A spool of welding wire turns on this axle while the feeder pulls. When the feeder stops, the spool must not run on and spill wire; there is no separate brake.

- Spool: S 300, 103 mm wide, bore 50.5 mm, 15.5 kg when full.
- Post: 70 mm square steel tube, upright. Its wall is flat over 46 mm between the rounded edges. The axle stands out level from it.
- The spool must stay at least 15 mm off the post.
- A 70 mm washer with an M10 screw closes the free end. It must not pinch the spool.

Fitters change spools with gloves on, several times a week. Quantity: 40 a year.

With no brake, friction has to stop the spool, so it runs on a plain steel journal and not on bearings. At a friction of 0.2, the full spool drags with 15.5 x 9.81 x 0.2 x 0.025 m = 0.76 N m.

The journal is 50 mm across, 0.5 mm less than the bore, with a chamfered end so that a gloved fitter finds the hole. A shoulder of 64 mm keeps the spool 20 mm off the post. The axle ends 1 mm beyond the spool, so the washer bears on the axle and leaves the spool free.

The foot is 44 mm across and 8 mm long. It sits on the flat of the tube's wall, with room for a weld all round under the shoulder. S235 welds well. The piece is turned from bar, with an M10 thread 20 mm deep in its end.

CAD program (build123d, mm):

```python
"""Spool axle, drawn on end: z = 0 is the post's wall, and z runs level out of it."""

from build123d import *

PITCH = {2.5: 0.45, 3: 0.5, 4: 0.7, 5: 0.8, 6: 1, 8: 1.25, 10: 1.5, 12: 1.75, 16: 2, 20: 2.5}  # ISO metric coarse threads
SPOOL_W = 103
SPOOL_BORE = 50.5
SPOOL_GAP = 20


def outline(*corners):
    """A face in XY through corners (x, y), or (x, y, radius) where they are rounded."""
    face = Face(Wire.make_polygon([Vector(c[0], c[1]) for c in corners]))
    for x, y, radius in (c for c in corners if len(c) > 2):
        face = face.fillet_2d(radius, [face.vertices().sort_by_distance((x, y, 0))[0]])
    return face if face.normal_at().Z > 0 else -face


def turn(*profile, place=Location(), mode=Mode.ADD):
    """Revolves corners (radius, z) or (radius, z, fillet) about z."""
    revolve(place * (Plane.XZ * outline(*profile)), Axis(place.position, Plane(place).z_dir), mode=mode)


def rod(d, z0, z1, points=((0, 0),), place=Location(), mode=Mode.ADD):
    with Locations(*(place * Location((x, y, min(z0, z1))) for x, y in points)):
        Cylinder(d / 2, abs(z1 - z0), align=(Align.CENTER, Align.CENTER, Align.MIN), mode=mode)


def drill(d, z0, z1, points=((0, 0),), place=Location()):
    rod(d, z0, z1, points, place, Mode.SUBTRACT)


def tap(d, depth, points, place):
    """Blind tapped holes down from a face, with the tap drill's run-out."""
    drill(d, 0, -depth, points, place)
    drill(d - PITCH[d], 0, -depth - 2 * PITCH[d], points, place)


AXLE_L = SPOOL_GAP + SPOOL_W + 1

r = SPOOL_BORE / 2 - 0.25
with BuildPart() as axle:
    turn((0, 0), (22, 0), (22, 8), (32, 8), (32, SPOOL_GAP), (r, SPOOL_GAP), (r, AXLE_L - 1), (r - 1, AXLE_L), (0, AXLE_L))
    tap(10, 20, [(0, 0)], Location((0, 0, AXLE_L)))

result = axle.part
```
